A toy robot carries its spare electric lead on a spool. Four identical pieces on one cross axle must form two winding bays side by side.

- Axle: 4.8 mm cross with 1.8 mm arms. The blocks that carry it stand 40.2 mm apart, and all four pieces go between them.
- Each bay is 12 mm wide in the clear.
- The lead is flat, 3 x 1.5 mm. Two layers in a bay should hold at least 250 mm, without slipping over the sides. In one bay a motor's lead of the same size takes three turns on top of them, and must stay between the sides too.
- The nearest fixed piece is 12 mm from the axle's centre.
- The spool is turned by hand, so the pieces may not slip on the axle.
- Colour moulded in; no sharp edges. 400,000 a year.

If all four pieces are the same, each must be one side wall with half a drum, and two of them face each other to make a bay. The flange is 2.0 mm thick and the piece 7.9 mm long, so a pair gives 12 mm between flanges with 0.2 mm between the drum halves. Four take 39.8 mm with the space between the bays.

The drum is 13 mm across. Three turns in each of two layers hold 3 x π x (14.5 + 17.6) = 300 mm. The flange, 22.4 mm across, stands 4.7 mm above the drum, and stays inside the 12 mm radius with 0.8 mm to spare. Its edges are rounded by 0.6 mm, so its flat side ends 4.1 mm up, still past the middle of a third layer at 3.75 mm.

The motor's lead sets that height: three layers stand 3 x 1.5 = 4.5 mm high, 0.2 mm below the rim. A flange 20.6 mm across would do for the two layers of spare lead, but it stands only 3.8 mm high, so the top layer would reach 0.7 mm above the rim and could slip over the side.

The spare lead crosses the two inner rims from bay to bay. The designer of the leads is asked to run its middle at least 11.2 + 0.75 = 11.95 mm from the axle's centre there, and away from the fixed piece, as its outside then reaches 12.7 mm.

It is moulded in ABS, parted round the flange. A ring-shaped hollow leaves a thin drum wall and a separate hub, which avoids a thick lump that would sink. The cross hole grips near the flange and opens with draft beyond.

The part in CadQuery (millimetres):

```python
"""Pulley."""

import math
import cadquery as cq

PITCH = 8.0
GAP = 0.1  # a piece ends this far inside its grid cell
CLUTCH = 0.02  # interference a side of every stud, pin and axle; the system's moulds hold 0.01
DRAFT = 0.6  # degrees on every deep wall
LEAN = math.tan(math.radians(DRAFT))
AXLE_D, AXLE_ARM, AXLE_LAND = 4.8, 1.8, 2.8  # land: what a long cross hole grips with on each side of the parting
BUSH_D = 7.4
PULLEY_D, PULLEY_T, PULLEY_DRUM = 22.4, 2.0, 13.0  # the flange stands above three layers of lead


def turned(profile):
    """An outline of (radius, z) revolved about z."""
    return cq.Workplane("XZ").polyline(profile).close().revolve(360, (0, 0), (0, 1))


def cross(plane, wider=0.0):
    """The outline of a cross axle's hole, drawn on a workplane."""
    r = (AXLE_D - 2 * CLUTCH + wider) / 2
    a = (AXLE_ARM - 2 * CLUTCH + wider) / 2
    b = math.sqrt(r**2 - a**2)
    return (
        plane.moveTo(b, -a)
        .threePointArc((r, 0), (b, a))
        .lineTo(a, a)
        .lineTo(a, b)
        .threePointArc((0, r), (-a, b))
        .lineTo(-a, a)
        .lineTo(-b, a)
        .threePointArc((-r, 0), (-b, -a))
        .lineTo(-a, -a)
        .lineTo(-a, -b)
        .threePointArc((0, -r), (a, -b))
        .lineTo(a, -a)
        .close()
    )


def cross_hole(z1, parting):
    """Grips a cross axle all round from z = 0 to its land above the parting, and opens by the draft beyond."""
    high = parting + AXLE_LAND
    grip = cross(cq.Workplane("XY")).extrude(high)
    land = cross(cq.Workplane("XY", origin=(0, 0, high)))
    opening = cross(land.workplane(offset=z1 - high), 2 * (z1 - high) * LEAN).loft(ruled=True)
    return grip, opening


def make_pulley():
    """A flange on z = 0 with half of the drum above it."""
    drum = PITCH - GAP
    flange = cq.Workplane("XY").circle(PULLEY_D / 2).extrude(PULLEY_T).edges("%CIRCLE").fillet(0.6)
    cone = [(0, 0), (PULLEY_DRUM / 2, 0), (PULLEY_DRUM / 2 - drum * LEAN, drum), (0, drum)]
    hollow = [
        (BUSH_D / 2 - 0.1, PULLEY_T),
        (PULLEY_DRUM / 2 - 1.3, PULLEY_T),
        (PULLEY_DRUM / 2 - 1.2, drum),
        (BUSH_D / 2 - 0.2, drum),
    ]
    grip, opening = cross_hole(drum, PULLEY_T / 2)
    return flange.union(turned(cone)).cut(turned(hollow)).cut(grip).cut(opening)


result = make_pulley()
```
